Pupils look down into a 20 W, 450 nm laser engraver through its fixed rear roof, which must stop stray blue light. Measured from the hinge line and the machine's middle, the roof's front edge enters an aluminium bar with a slot 4.2 mm high, its bottom at 2.3 mm, which carries the hinges of a 2.5 kg lid; M4 screws cross the slot 11 mm back at ±92, ±276 and ±292 mm, and 14 mm back at ±152.5 and ±189.5 mm. Behind, it lies on corner posts whose outer faces are at ±304 mm and 244 mm back, with bevelled corners (M4 at ±297.4, 237.4 back), and on ribs (M4 at ±292, 130 back, and in the middle, 232 back). Posts and ribs are held by the hood's acrylic side and rear walls, and move with them. Temperature may change by 40 K. Quantity: 3,000 a year.

A flat, see-through panel with no bends suits laser-cut acrylic, in an orange shielding grade of optical density 4 at 450 nm. The sheet is 4 mm thick, which slides into the 4.2 mm slot with 0.2 mm to spare. Extruded sheet varies by about 5%, which can use up all of that; cast sheet may be 0.8 mm too thick and would not go in. So the sheet must be extruded, and is tried in a piece of the bar before it is cut.

Acrylic grows about 47 millionths per kelvin more than aluminium. Over 40 K that is 0.5 mm at the screws 276 mm from the middle. Round holes there would load the sheet at the screws and could start cracks, so all bar holes beyond 100 mm from the middle are slots, 1.2 mm longer than wide. The pair at ±92 mm stays round and keeps the panel centred.

The front edge stands 0.2 mm off the slot's bottom. At the rear the panel ends flush with the posts, and its corners have 6 mm chamfers, parallel to the posts' bevels. The holes over posts and ribs are 4.5 mm round ones, since the acrylic walls that hold these grow as the roof does.

The model, in FreeCAD:

```python
"""Roof."""

import FreeCAD as App
import Part
from FreeCAD import Vector

HALF, DEPTH = 304, 632
SIDES = (-1, 1)
PANEL = 4
INSET = 2
SEAT = INSET + PANEL                        # from the posts' outer faces in to the inner faces of the side and rear walls, where the ribs begin
PROFILE_PORT = 6.6
PANEL_X = HALF - SEAT
EDGE_SCREWS = (-276, -92, 92, 276)
SLIDE_FROM, PANEL_SLIDE = 100, 1.2          # further from the middle, the holes for the bar's screws are slots: 40 K move the acrylic 0.5 against the bar
HINGE_Y = 388
HINGE_X = 171
HINGE_HOLES = 37
HINGE_REACH = 14
BAR_GAP = 0.3
BAR_WEB = 2
BAR_SCREW = 11
RIB_W = 12
RIB_X = PANEL_X - RIB_W / 2
REAR_RIB_Y = DEPTH - SEAT - RIB_W / 2
ROOF_SCREW_Y = 518
CLEAR = {2: 2.4, 2.5: 2.9, 3: 3.4, 4: 4.5, 5: 5.5}


HINGE_SCREWS = [s * HINGE_X + k * HINGE_HOLES / 2 for s in SIDES for k in SIDES]
BAR_POINTS = [(x, BAR_SCREW) for x in EDGE_SCREWS] + [(x, HINGE_REACH) for x in HINGE_SCREWS]


def round_holes(points, d):
    return [Part.makeCylinder(d / 2, PANEL + 2, Vector(x, y, -1)) for x, y in points]


def slot(x, y, length, d):
    """A slot along x, with this length between the centres of its ends."""
    h, r = length / 2, d / 2
    a, b = Vector(x - h, y - r, -1), Vector(x + h, y - r, -1)
    c, e = Vector(x + h, y + r, -1), Vector(x - h, y + r, -1)
    wire = Part.Wire([
        Part.LineSegment(a, b).toShape(),
        Part.Arc(b, Vector(x + h + r, y, -1), c).toShape(),
        Part.LineSegment(c, e).toShape(),
        Part.Arc(e, Vector(x - h - r, y, -1), a).toShape(),
    ])
    return Part.Face(wire).extrude(Vector(0, 0, PANEL + 2))


def bar_holes(points):
    """For the screws that join acrylic to an aluminium bar along x."""
    holes = round_holes([p for p in points if abs(p[0]) < SLIDE_FROM], CLEAR[4])
    return holes + [slot(x, y, PANEL_SLIDE, CLEAR[4]) for x, y in points if abs(x) > SLIDE_FROM]


PANEL_GAP = BAR_GAP + BAR_WEB + 0.2
ROOF_SCREWS = [*[(s * (HALF - PROFILE_PORT), DEPTH - PROFILE_PORT) for s in SIDES], *[(s * RIB_X, ROOF_SCREW_Y) for s in SIDES], (0, REAR_RIB_Y)]


def make_roof():
    """y counts from the hinge line."""
    rear, corner = DEPTH - HINGE_Y, 6
    outline = Part.makePolygon([
        Vector(-HALF, PANEL_GAP, 0),
        Vector(HALF, PANEL_GAP, 0),
        Vector(HALF, rear - corner, 0),
        Vector(HALF - corner, rear, 0),
        Vector(-HALF + corner, rear, 0),
        Vector(-HALF, rear - corner, 0),
        Vector(-HALF, PANEL_GAP, 0),
    ])
    panel = Part.Face(outline).extrude(Vector(0, 0, PANEL))
    holes = bar_holes(BAR_POINTS + [(k * RIB_X, BAR_SCREW) for k in SIDES])
    holes += round_holes([(x, y - HINGE_Y) for x, y in ROOF_SCREWS], CLEAR[4])
    return panel.cut(holes)


result = make_roof()
Part.show(result)
```
